This link joins the shoulder and elbow of a welding robot. It stands beside the robot's midplane; x is the distance from that plane. Angles start rearward and turn towards the elbow.

- Shoulder: carrier Ø130, face at x 132, nine M10 threads on Ø100. Reducer case Ø154 ends at x 120, turret at x 112.
- Elbow axis: parallel, 650 mm away. Carrier Ø94, face at x 96, nine M8 threads on Ø70. Case Ø112 ends at x 86, housing at x 82.
- Shoulder stop: a lug 22 mm wide at 301°, reaching 125 mm from the axis. It strikes buffers on the turret, which stand out to x 130, 110 to 122 mm from the axis.
- Elbow stops: two blocks, each with two M8 screws and an 8 mm dowel, 88 mm from the axis at 193° and −9°.
- Three M6 hose clips on the outer face, 235, 350 and 470 mm up.
- Grease: both carriers are open in the middle, Ø40 at the shoulder and Ø32 at the elbow, and hold grease. The arm seals each opening and has an M8 grease inlet there.
- Zero marks: a 6 mm gauge key enters a notch in each hub's rim, at 75° at the shoulder and −40° at the elbow.
- Loads: 1,900 N m bending, 1,225 N m twisting.
- Keep it light. 200 a year.

Twisting decides the section, because an open channel with the same walls would be some 90 times softer in twist. I cast the arm in A356 as a cored box with 8 mm walls, with a shallow trough in the inner face. At mid-length the walls enclose about 136 × 47 = 6,400 mm². The twisting stress is 1,225,000 / (2 × 6,400 × 8) = 12 MPa, before the windows raise it locally.

The core stands on three prints in the outer face. They leave 40 mm windows, which are closed with plugs.

Each hub has a seat for its carrier and a wider recess that clears the reducer's case by 3 mm. The hub faces stay 2 mm off their neighbours. Screws go in from the outer side, through 19 mm of metal at the shoulder and 17 mm at the elbow. Both seats are milled in one set-up, so that the axes stay parallel. The shoulder lug is cast on. The elbow stops get milled seats.

The model, in FreeCAD:

```python
"""Upper arm. The origin is on the shoulder's axis in the robot's midplane, with Z towards the elbow and Y rearward. The arm stands at negative x: the brief's x with a minus sign."""

import math
import FreeCAD as App
import Part
from FreeCAD import Vector

ARM_LENGTH = 650
STOCK = 3  # on the machined faces of castings
DRAFT = 1.5
LEAD = 0.5  # lead-in chamfers
O_RING_CORD, O_RING_GAP = 2, 1.5  # a face seal is squeezed by a quarter
ZERO_KEY = 6
SHOULDER_D = 212
J2_SEAT = -78
J2_LUG = 301
J2_ZERO = 75
J3_ZERO = -40
ELBOW_D = 164
ARM_PARTING, ARM_WAIST = -150, 72
ARM_LOW_IN, ARM_LOW_OUT, ARM_TOP_IN, ARM_TOP_OUT = -114, -206, -84, -172
ARM_SLOPE = (90, 590)  # the outer face runs from one hub's level to the other's between these heights
CHANNEL_ENDS, CHANNEL_FLOOR, CHANNEL_RISE, CHANNEL_FLANK = (116, 560), -148, 3.5, 24  # the trough in the inner face
ARM_WALL, ARM_WINDOW, ARM_WINDOWS = 8, 40, (170, 410, 525)  # behind it the arm is a cored box
J3_STOPS = (193, -9)
BUFFER_HIGH = 12
J3_SEAT = -54


class Cycloid:
    """A cycloidal reducer; heights run from the seat of its case toward the carrier's face."""

    def __init__(self, body, carrier, face, out_circle, out_screw, out_count):
        self.body = body
        self.carrier = carrier
        self.face = face
        self.out_circle = out_circle
        self.out_screw = out_screw
        self.out_count = out_count


CYCLOID_80N = Cycloid(154, 130, 54, 100, 10, 9)
CYCLOID_25N = Cycloid(112, 94, 42, 70, 8, 9)


def near(x=0, y=0, z=0):
    return App.Placement(Vector(x, y, z), App.Rotation(Vector(0, 1, 0), Vector(0, 0, 1), Vector(1, 0, 0)))


def far(x=0, y=0, z=0):
    return App.Placement(Vector(x, y, z), App.Rotation(Vector(0, -1, 0), Vector(0, 0, 1), Vector(-1, 0, 0)))


def fore(x=0, y=0, z=0):
    return App.Placement(Vector(x, y, z), App.Rotation(Vector(1, 0, 0), Vector(0, 0, 1), Vector(0, -1, 0)))


def shifted(plane, u, v, high):
    return plane * App.Placement(Vector(u, v, high), App.Rotation())


def offset(plane, high):
    return shifted(plane, 0, 0, high)


def rotated(plane, axis, angle):
    return plane * App.Placement(Vector(), App.Rotation(axis, angle))


def spun(plane, angle):
    return rotated(plane, Vector(0, 0, 1), angle)


def flipped(plane):
    return rotated(plane, Vector(0, 1, 0), 180)


def polar(radius, angle):
    return radius * math.cos(math.radians(angle)), radius * math.sin(math.radians(angle))


def ring(circle, count, start=0):
    return [polar(circle / 2, start + 360 * k / count) for k in range(count)]


def pair(apart):
    return [(-apart / 2, 0), (apart / 2, 0)]


def outline(corners):
    """A polygon through (u, v) or (u, v, fillet) corners."""
    points = [Vector(c[0], c[1], 0) for c in corners]
    count = len(points)
    path = []
    for k, c in enumerate(corners):
        corner = points[k]
        if len(c) == 3 and c[2]:
            radius = c[2]
            back = (points[k - 1] - corner).normalize()
            ahead = (points[(k + 1) % count] - corner).normalize()
            inward = (back + ahead).normalize()
            half = back.getAngle(ahead) / 2
            reach = radius / math.tan(half)
            path.append((corner + back * reach, corner + inward * (radius / math.sin(half) - radius), corner + ahead * reach))
        else:
            path.append((corner,))
    edges = []
    for k, stop in enumerate(path):
        if len(stop) == 3:
            edges.append(Part.Arc(*stop).toShape())
        edges.append(Part.LineSegment(stop[-1], path[(k + 1) % count][0]).toShape())
    return Part.Face(Part.Wire(edges))


def window(u0, u1, v0, v1, radius=0):
    return outline([(u0, v0, radius), (u1, v0, radius), (u1, v1, radius), (u0, v1, radius)])


def turned(profile, plane):
    """Revolves (diameter, height) or (diameter, height, fillet) corners about the plane's normal."""
    shape = outline([(d / 2, *rest) for d, *rest in profile])
    solid = shape.revolve(Vector(0, 0, 0), Vector(0, 1, 0), 360)
    return solid.transformed(rotated(plane, Vector(1, 0, 0), 90).toMatrix())


def prism(shape, start, end, plane):
    solid = shape.extrude(Vector(0, 0, end - start))
    return solid.transformed(offset(plane, start).toMatrix())


def tapered(levels, plane):
    """Lofts through (height, outline) levels."""
    wires = [shape.OuterWire.translated(Vector(0, 0, h)) for h, shape in levels]
    return Part.makeLoft(wires, True, True).transformed(plane.toMatrix())


def drafted(shape, ends, plane):
    """A boss or rib that narrows from the parting plane to each end; shape(inset) gives its outline."""
    return tapered([(h, shape(abs(h) * math.tan(math.radians(DRAFT)))) for h in sorted({0, *ends})], plane)


def lug(u0, u1, v0, v1, radius=3):
    return lambda inset: window(u0 + inset, u1 - inset, v0 + inset, v1 - inset, radius)


def slot(start, end, wide):
    r = wide / 2
    return Part.Face(Part.Wire([
        Part.LineSegment(Vector(start, -r, 0), Vector(end, -r, 0)).toShape(),
        Part.Arc(Vector(end, -r, 0), Vector(end + r, 0, 0), Vector(end, r, 0)).toShape(),
        Part.LineSegment(Vector(end, r, 0), Vector(start, r, 0)).toShape(),
        Part.Arc(Vector(start, r, 0), Vector(start - r, 0, 0), Vector(start, -r, 0)).toShape(),
    ]))


PITCH = {3: 0.5, 4: 0.7, 5: 0.8, 6: 1, 8: 1.25, 10: 1.5, 12: 1.75, 16: 2}
CLEARANCE = {3: 3.4, 4: 4.5, 5: 5.5, 6: 6.6, 8: 9, 10: 11, 12: 13}
DRILL_POINT, JIG_DRILL_POINT = 140, 118


def facing(plane, d, high=2 * STOCK):
    """All that stands over the plane within the circle comes off."""
    return Part.makeCylinder(d / 2, high).transformed(plane.toMatrix())


def pocket(plane, shape, depth):
    return prism(shape, -depth, 0, plane)


def bore(plane, d, depth, lead=0):
    """A round seat below the plane."""
    mouth = [(d, -lead), (d + 2 * lead, 0)] if lead else [(d, 0)]
    return turned([(0, -depth), (d, -depth), *mouth, (0, 0)], plane)


def holes(plane, spots, d, depth, thread=0, blind=False, point=DRILL_POINT):
    """Drilled holes below the plane; with a thread, d is its major diameter."""
    core = round(d - PITCH[d] + 0.01, 1) if thread else d
    steps = [(d, thread)] if 0 < thread < depth else []
    steps.append((core if thread < depth else d, depth))
    profile = [(0, 0)]
    for wide, deep in steps:
        profile += [(wide, profile[-1][1]), (wide, -deep)]
    profile.append((0, -depth - blind * core / 2 / math.tan(math.radians(point / 2))))
    return Part.makeCompound([turned(profile, shifted(plane, u, v, 0)) for u, v in spots])


def tapped(plane, spots, size, length, grip):
    """Blind threads for screws whose heads bear at grip over the plane."""
    thread = math.ceil(length - grip + 2 * PITCH[size])
    return holes(plane, spots, size, thread + 2 * PITCH[size], thread, True)


def carrier_holes(plane, unit, grip):
    return holes(plane, ring(unit.out_circle, unit.out_count), CLEARANCE[unit.out_screw], grip)


def seal_recess(plane, d):
    """An O-ring in a shallow recess below the plane, inside the joint's screws."""
    return bore(plane, d + 2 * O_RING_CORD, O_RING_GAP)


def radial(plane, angle, radius, high=0):
    """A plane that looks outward from a round body, with its X along that body's axis."""
    outward = App.Rotation(Vector(0, 0, 1), Vector(0, -1, 0), Vector(1, 0, 0))
    return spun(plane, angle) * App.Placement(Vector(radius, 0, high), outward)


def zero_notch(plane, angle, inner, outer, depth=4):
    return pocket(spun(plane, angle), slot(inner + ZERO_KEY / 2, outer + ZERO_KEY / 2, ZERO_KEY), depth)


MIDDLE = [(0, 0)]


def arm_pad(across, high, proud=4):
    """A level seat on the sloping outer face of the upper arm."""
    start, end = ARM_SLOPE
    return far(round(ARM_LOW_OUT + (ARM_TOP_OUT - ARM_LOW_OUT) * (high - start) / (end - start)) - proud, across, high)


J2_GRIP, J3_GRIP = 19, 17
J2_CARRIER = offset(far(J2_SEAT), CYCLOID_80N.face)
ARM_WINDOW_SEATS = [arm_pad(0, high, 2) for high in ARM_WINDOWS]
ARM_CLAMPS = [arm_pad(-22, high) for high in (235, 470)]
ARM_HOSE_CLAMP = arm_pad(24, 350)
J3_CARRIER = offset(far(J3_SEAT, z=ARM_LENGTH), CYCLOID_25N.face)
CARRIER_SEAL = 50
ARM_STOPS = [spun(radial(near(z=ARM_LENGTH), a, ELBOW_D / 2 + 6, ARM_TOP_IN - 32), 180) for a in J3_STOPS]
STOP_DOWEL = [(-22, 0)]  # it takes the blow off the screws
ARM_PLUGS = [offset(J2_CARRIER, J2_GRIP), offset(J3_CARRIER, J3_GRIP)]
PRINT = 40  # how far a core's print stands out


def cored(d, depth, plane):
    """The core for a bore below the plane, with a print above it."""
    d -= 2 * STOCK
    return turned([(0, PRINT + d / 30), (d - 3, PRINT), (d, STOCK - 1), (d, STOCK - depth), (0, STOCK - depth)], plane)


def arm_outline(inset):
    """Both hubs, joined by hollow flanks."""
    low, top, waist = SHOULDER_D / 2 + 1 - inset, ELBOW_D / 2 + 2 - inset, ARM_WAIST - inset
    start = Vector(*polar(low, 12))
    end = Vector(0, ARM_LENGTH, 0) + Vector(*polar(top, -6))
    curve = Part.BSplineCurve()
    curve.interpolate(Points=[start, Vector(waist, 360, 0), end],
                      InitialTangent=Vector(*polar(1, 102)), FinalTangent=Vector(*polar(1, 84)))
    flank = curve.toShape()
    return Part.Face(Part.Wire([
        flank,
        Part.Arc(end, Vector(0, ARM_LENGTH + top, 0), Vector(-end.x, end.y, 0)).toShape(),
        flank.mirror(Vector(0, 0, 0), Vector(1, 0, 0)),
        Part.Arc(Vector(-start.x, start.y, 0), Vector(0, -low, 0), start).toShape(),
    ]))


def channel_outline(side, end):
    low, top = CHANNEL_ENDS
    right = [(72 - side, end, 18), (57 - side, 234, 1500), (64 - side, top - low - end, 22)]
    return outline(right + [(-u, v, r) for u, v, r in reversed(right)])


def channel(wall=0):
    """The trough with its sloping flanks; with a wall, the metal that lines it too."""
    floor = rotated(near(CHANNEL_FLOOR, z=CHANNEL_ENDS[0]), Vector(1, 0, 0), CHANNEL_RISE)
    levels = ((0, CHANNEL_FLANK, 9), (2, CHANNEL_FLANK - 6, 5), (18, 0, 1), (65, -2, -2))
    return tapered([(h - wall, channel_outline(side - wall / 2, end - wall)) for h, side, end in levels], floor)


def arm_side(inset=0):
    """The inner and outer faces, seen from the front."""
    inner = [(ARM_LOW_IN - 19, -120), (ARM_LOW_IN - 19, 160, 900), (ARM_TOP_IN - 14, 560, 300), (ARM_TOP_IN - 3, 620, 200), (ARM_TOP_IN - 3, 750)]
    outer = [(ARM_TOP_OUT, 750), (ARM_TOP_OUT, ARM_SLOPE[1], 900), (ARM_LOW_OUT, ARM_SLOPE[0], 900), (ARM_LOW_OUT, -120)]
    return outline([(x - inset, *rest) for x, *rest in inner] + [(x + inset, *rest) for x, *rest in outer])


def arm_skin():
    part = drafted(arm_outline, (-70, 70), near(ARM_PARTING))
    part = part.common(prism(arm_side(), -120, 120, fore()))
    rims = [e for e in part.Edges
            if min(abs(v.X - ARM_PARTING) for v in e.Vertexes) > 10 and not isinstance(e.Curve, Part.Line)]
    part = part.makeFillet(10, rims)
    for d, face, high in ((SHOULDER_D, ARM_LOW_IN, 0), (ELBOW_D, ARM_TOP_IN, ARM_LENGTH)):
        part = part.fuse(turned([(0, face - 24), (d - 0.6, face - 24), (d - 2, face + STOCK), (0, face + STOCK)], near(z=high)))
    part = part.fuse(drafted(lug(90, SHOULDER_D / 2 + 19, -11, 11), (-12, ARM_LOW_IN - 1 - ARM_PARTING), spun(near(ARM_PARTING), J2_LUG)))
    for angle in J3_STOPS:
        part = part.fuse(drafted(lug(70, ELBOW_D / 2 + 10, -14, 14), (-6, ARM_TOP_IN - 2 - ARM_PARTING), spun(near(ARM_PARTING, z=ARM_LENGTH), angle)))
    part = part.cut(channel())
    for d, plane in zip((SHOULDER_D - 44, ELBOW_D - 40), ARM_PLUGS):
        part = part.cut(turned([(0, STOCK), (d, STOCK, 6), (d + 8, 70), (0, 70)], plane))
    for unit, plane in ((CYCLOID_80N, J2_CARRIER), (CYCLOID_25N, J3_CARRIER)):
        part = part.cut(turned([(0, STOCK), (unit.carrier - 8, STOCK, 3), (unit.carrier - 5, 30), (0, 30)], flipped(plane)))
    for d, planes in ((24, (*ARM_CLAMPS, ARM_HOSE_CLAMP)), (ARM_WINDOW + 10, ARM_WINDOW_SEATS)):
        for plane in planes:
            part = part.fuse(turned([(0, -8), (d + 8, -8), (d, STOCK), (0, STOCK)], plane))
    return part


def arm_core():
    """It runs from hub to hub, and stands on a print in each window."""
    low, top = CHANNEL_ENDS[0] - 4, CHANNEL_ENDS[1] + 2
    part = prism(arm_outline(ARM_WALL + 1), -70, 70, near(ARM_PARTING))
    part = part.common(prism(arm_side(ARM_WALL), -120, 120, fore()))
    part = part.common(Part.makeBox(250, 240, top - low, Vector(-250, -120, low)))
    part = part.makeFillet(5, [e for e in part.Edges if abs(e.Vertexes[0].Z - e.Vertexes[-1].Z) > 1])
    part = part.cut(channel(ARM_WALL))
    for plane in ARM_WINDOW_SEATS:
        part = part.fuse(cored(ARM_WINDOW, 20, plane))
    return part


ARM_TOOLING_HOLES = [holes(near(inner), [spot], 8, inner - outer + 2)  # beside the hubs, where the arm is solid
                     for inner, outer, spot in ((ARM_LOW_IN - 18, ARM_LOW_OUT, (70, 96)), (ARM_TOP_IN - 8, ARM_TOP_OUT, (58, 578)))]
ARM_CUTS = [
    *ARM_TOOLING_HOLES,
    # shoulder hub, with room for the J2 case and the J2 carrier seat
    facing(near(ARM_LOW_IN), SHOULDER_D + 2),
    bore(near(ARM_LOW_IN), CYCLOID_80N.body + 6, 9),
    bore(near(ARM_LOW_IN - 9), CYCLOID_80N.carrier, 9, LEAD),
    # elbow hub, with room for the J3 case and the J3 carrier seat
    facing(near(ARM_TOP_IN, z=ARM_LENGTH), ELBOW_D + 2),
    bore(near(ARM_TOP_IN, z=ARM_LENGTH), CYCLOID_25N.body + 6, 5),
    bore(near(ARM_TOP_IN - 5, z=ARM_LENGTH), CYCLOID_25N.carrier, 7, LEAD),
    # O-ring recesses
    seal_recess(flipped(J2_CARRIER), CARRIER_SEAL),
    seal_recess(flipped(J3_CARRIER), CARRIER_SEAL),
    zero_notch(near(ARM_LOW_IN), J2_ZERO, SHOULDER_D / 2 - 6, SHOULDER_D / 2),
    zero_notch(near(ARM_TOP_IN, z=ARM_LENGTH), J3_ZERO, ELBOW_D / 2 - 7, ELBOW_D / 2),
    # J2 and J3 screw seats
    facing(ARM_PLUGS[0], 126, STOCK + 1),
    facing(ARM_PLUGS[1], 92, STOCK + 1),
    carrier_holes(ARM_PLUGS[0], CYCLOID_80N, J2_GRIP),
    carrier_holes(ARM_PLUGS[1], CYCLOID_25N, J3_GRIP),
    # grease plugs
    *[holes(plane, MIDDLE, 8, 19, 19) for plane in ARM_PLUGS],
    # clamp seats
    *[facing(plane, 30) for plane in (*ARM_CLAMPS, ARM_HOSE_CLAMP)],
    # window seats and core windows
    *[facing(plane, ARM_WINDOW + 14) for plane in ARM_WINDOW_SEATS],
    *[bore(plane, ARM_WINDOW, ARM_WALL + 4) for plane in ARM_WINDOW_SEATS],
    # clamp screws
    *[holes(plane, MIDDLE, 6, ARM_WALL + 5, ARM_WALL + 5) for plane in (*ARM_CLAMPS, ARM_HOSE_CLAMP)],
    # stop seats, with their screws and dowels
    *[pocket(spun(near(ARM_TOP_IN, z=ARM_LENGTH), angle), window(ELBOW_D / 2 + 6, ELBOW_D / 2 + 30, -27, 27, 11), 74) for angle in J3_STOPS],
    *[tapped(plane, pair(20), 8, 25, BUFFER_HIGH) for plane in ARM_STOPS],
    *[holes(plane, STOP_DOWEL, 8, 14, blind=True, point=JIG_DRILL_POINT) for plane in ARM_STOPS],
]

part = arm_skin().cut(arm_core())
for tool in ARM_CUTS:
    part = part.cut(tool)

result = part.removeSplitter()
Part.show(result)
```
